A robot's nodding head stands on this link, which straddles the tilt servo. From the tilt axis, with x along it, y to the rear and z up, the servo's two horns have flat faces at x = ±18.5 mm with M3 threads at y = ±7, and on each side a bearing stub with a 20 mm flange is clamped on outside by the same screws. The head's 3 mm floor plate lies at z = 52 with 3.4 mm holes at (±9, ±7) and a 12 mm cable hole in its middle; below it is a fixed dome of 48 mm radius about the axis, open over 46 mm in x and 58 in y. The head nods 15° each way and should then meet fixed 5 mm pins at y = ±20.4, z = 12.7. It may be pushed sideways with 50 N; 500 a year.

Two parallel faces joined above a servo make a U, so I cut it from 2 mm steel sheet and bend it twice, then zinc plate it.

The legs' inner faces lie on the horns, 37 mm apart, and their outer faces, 41 mm apart, take the bearing flanges and pass the dome's 46 mm opening. The top's underside is 50 mm above the axis, 2 mm over the dome.

The legs also serve as stops, and that fixes their width. With edges 13 mm from the axis, they meet the pins at 17.8°, just past the 15° of travel, so 26 mm it is. They run 10 mm below the axis to back the whole flange.

Pushed sideways, each leg sees 25 × 50 / (26 × 2² / 6) = 72 MPa; the top beside its holes sees more, to be tested. The top has a 12 mm cable hole and four 4.2 mm holes for clinch nuts, so the head screws down from above.

The part in OpenSCAD (millimetres):

```openscad
// Tilt yoke.

$fn = 96;

TILT_Z = 1143;
BRACKET_T = 2;
HEAD_HOLE = 12;
SERVO_T = 32;
HORN_T = 2.5;
HORN_PCD = 14;
HEAD_FRAME_Z = 1195;
YOKE_W = 26;
YOKE_TAIL = 10;
CLINCH_M3 = [4.2, 0.9, 6.3, 1.5];  // shank and body, each with its height
YOKE_SCREWS = [for (x = [-9, 9], y = [-7, 7]) [x, y]];
CLEAR_M3 = 3.4;  // ISO 273 medium
BEND_R = 2;  // inside the bend
YOKE_X = SERVO_T / 2 + HORN_T + BRACKET_T;
eps = 0.01;

// An upright outline from bottom to top, with its upper corners rounded.
module arch(half_width, bottom, top, r) {
    hull() {
        for (s = [-1, 1])
            translate([s * (half_width - r), top - r])
                circle(r);
        translate([-half_width, bottom])
            square([2 * half_width, top - r - bottom]);
    }
}

// The section of a bent sheet, open at the bottom.
module folded(half_width, bottom, top, t, r) {
    difference() {
        arch(half_width, bottom, top, r + t);
        arch(half_width - t, bottom - eps, top - t, r);
    }
}

// Round holes through a sheet, each about a point.
module bore(d, points, way = [0, 0, 0], length = 12) {
    for (at = points)
        translate(at)
            rotate(way)
                cylinder(h = length, d = d, center = true);
}

// About the tilt axis. The edges of its legs meet the fixed pins just past the tilt range.
module tilt_yoke() {
    top = HEAD_FRAME_Z - TILT_Z;
    difference() {
        rotate([90, 0, 0])
            linear_extrude(YOKE_W, center = true)
                folded(YOKE_X, -YOKE_TAIL, top, BRACKET_T, BEND_R);
        bore(HEAD_HOLE, [[0, 0, top]]);
        bore(CLINCH_M3[0], [for (at = YOKE_SCREWS) [at[0], at[1], top]]);
        bore(CLEAR_M3, [for (s = [-1, 1]) [0, s * HORN_PCD / 2, 0]], [0, 90, 0], 2 * YOKE_X + 2);
    }
}

tilt_yoke();
```
